A belt inside a robot's arm is tensioned by a 25 mm roller pressing on its back, and this part carries the roller's axle and lets it be shifted 6 mm and locked from above, at a check every half year. It lies against the flat roof of the belt's room, which has two slots, 3.4 mm wide and 9.4 mm long across the arm, 72 and 104 mm from the shoulder axis and centred 19 mm off the arm's midline. The axle is a shoulder screw with a 4 mm long M4 thread, midway between the slots, and holds bearings of 5 × 11 × 4 mm; the belt's upper edge runs 5 mm below the roof, it pulls about 70 N and bends by 41° round the roller, the room is sealed and dry, and we need 400 a year.

Only 5 mm lie between roof and belt, so the slide is a plate 4 mm thick, which leaves 1 mm over the belt.

Such short threads, loosened at every belt check, wear sooner in aluminium, so the plate is milled from 304. The screws are stainless too, and such a pair can seize when dry, so their threads get a little anti-seize paste. The plate has an M4 thread in the middle for the axle and an M3 thread 16 mm to either side, in line with the slots. The fitter turns the M3 screws from above and needs no nut inside the arm. Two screws 32 mm apart also keep the slide from twisting as it is moved.

The roller pushes with 2 × 70 × sin 20.5° = 49 N. Two M3 screws tightened to only 1 kN each hold 2 × 1,000 × 0.15 = 300 N by friction, so no adjusting screw is needed to keep the tension.

A round boss, 7 mm across and 0.5 mm high, surrounds the axle's thread. It bears on the bearing's inner ring alone; on a flat plate the outer ring and the roller would rub.

CAD program (OpenSCAD, mm):

```openscad
// Lower idler slide, drawn upside down: z = 0 lies against the roof, and the boss points down in the arm.

$fn = 96;

SLIDE = [42, 16];
SLIDE_T = 4;
SLIDE_BOSS = 0.5;
SLIDE_SCREW_X = 16;
AXLE_HEAD = [7, 2.5];
SLIDE_HOLES = [for (side = [-1, 1]) [side * SLIDE_SCREW_X, 0]];
eps = 0.01;

module disc(d, z0, z1, at = [[0, 0]]) {
    for (p = at)
        translate([p[0], p[1], z0])
            cylinder(d = d, h = z1 - z0);
}

module rounded(size, radius) {
    offset(r = radius)
        square([size[0] - 2 * radius, size[1] - 2 * radius], center = true);
}

module idler_slide() {
    difference() {
        union() {
            linear_extrude(SLIDE_T)
                rounded(SLIDE, 3);
            disc(AXLE_HEAD[0], SLIDE_T - eps, SLIDE_T + SLIDE_BOSS);
        }
        disc(4, -eps, SLIDE_T + SLIDE_BOSS + eps);
    }
}

difference() {
    idler_slide();
    disc(3, -eps, SLIDE_T + eps, SLIDE_HOLES);
}
```
